- Hinge for the folding toe piece of an off-road gear lever, turning 85 degrees.
- All positions run down from the outer face of the upper wing. The wings lie at 0 to 3.1 mm and 17.1 to 20.2 mm, the lever's ears at 3.25 to 5.35 mm and 14.85 to 16.95 mm. All four holes are 6.0 mm.
- The lower wing's outer face has a round seat, 12.5 mm across and 0.8 mm deep.
- A spring with a bore of 8.9 mm or more surrounds the pin between the ears.
- Up to 3 mm may stand out at either end.
- Loads: 1.5 kN across the pin, from wings to ears, or a tilting moment of 7.6 N m.
- It must go in from above, stay in under vibration, and never squeeze the wings.
- Mud and water, greased at assembly. 5,000 a year.

The wings must stay free, so nothing here is riveted or tightened. The pin has a head above and a groove for a bought DIN 471 6 x 0.7 circlip below. The groove starts 19.5 mm from the head, against 19.4 mm of metal, which leaves at least 0.1 mm of float.

One plain diameter of 5.95 mm runs through all four holes with 0.05 mm of play. At 1.5 kN each side carries 750 N over about 2.75 mm between wing and ear: 2,060 N mm, or 100 MPa in bending. That suits 303 stainless, which resists the wet and cuts freely, so the pin is turned from 10 mm bar.

The head is 9.5 mm across and 2.1 mm high, with a rounded rim. Past the groove 1 mm of pin remains to back the circlip, ending in a 30 degree lead that finds the holes. It stands 1.1 mm out of the lower wing.

CAD program (FreeCAD, mm):

```python
"""Pivot pin. Headed pin with a circlip groove and a tapered end; the head bears at z = 0."""

from math import radians, tan
import FreeCAD as App
import Part
from FreeCAD import Vector

PIVOT_D = 6
TIP_W = 20.2
SEAT_DEPTH = 0.8
PIN_HEAD_D, PIN_HEAD_H, PIN_HEAD_R = 9.5, 2.1, 0.8
PIN_GROOVE_D, PIN_GROOVE_W = 5.7, 0.8  # for the DIN 471 circlip
PIN_END, PIN_LEAD, PIN_LEAD_ANGLE = 1, 0.5, 30  # beyond the groove
PIN_PLAY, PIN_FLOAT = 0.05, 0.1
PIN_D = PIVOT_D - PIN_PLAY
PIN_TIP_D = PIN_D - 2 * PIN_LEAD * tan(radians(PIN_LEAD_ANGLE))
GRIP = TIP_W - SEAT_DEPTH + PIN_FLOAT
PIN_L = GRIP + PIN_GROOVE_W + PIN_END

r = PIN_D / 2
points = [
    (0, PIN_HEAD_H), (0, -PIN_L), (PIN_TIP_D / 2, -PIN_L), (r, PIN_LEAD - PIN_L),
    (r, -GRIP - PIN_GROOVE_W), (PIN_GROOVE_D / 2, -GRIP - PIN_GROOVE_W),
    (PIN_GROOVE_D / 2, -GRIP), (r, -GRIP), (r, 0),
    (PIN_HEAD_D / 2, 0), (PIN_HEAD_D / 2, PIN_HEAD_H),
]
profile = Part.makePolygon([Vector(x, 0, z) for x, z in points + points[:1]])
pin = Part.Face(profile).revolve(Vector(0, 0, 0), Vector(0, 0, 1), 360)
top_edges = [e for e in pin.Edges if e.BoundBox.ZMin > PIN_HEAD_H - 0.01]
pin = pin.makeFillet(PIN_HEAD_R, top_edges)

result = pin
Part.show(result)
```
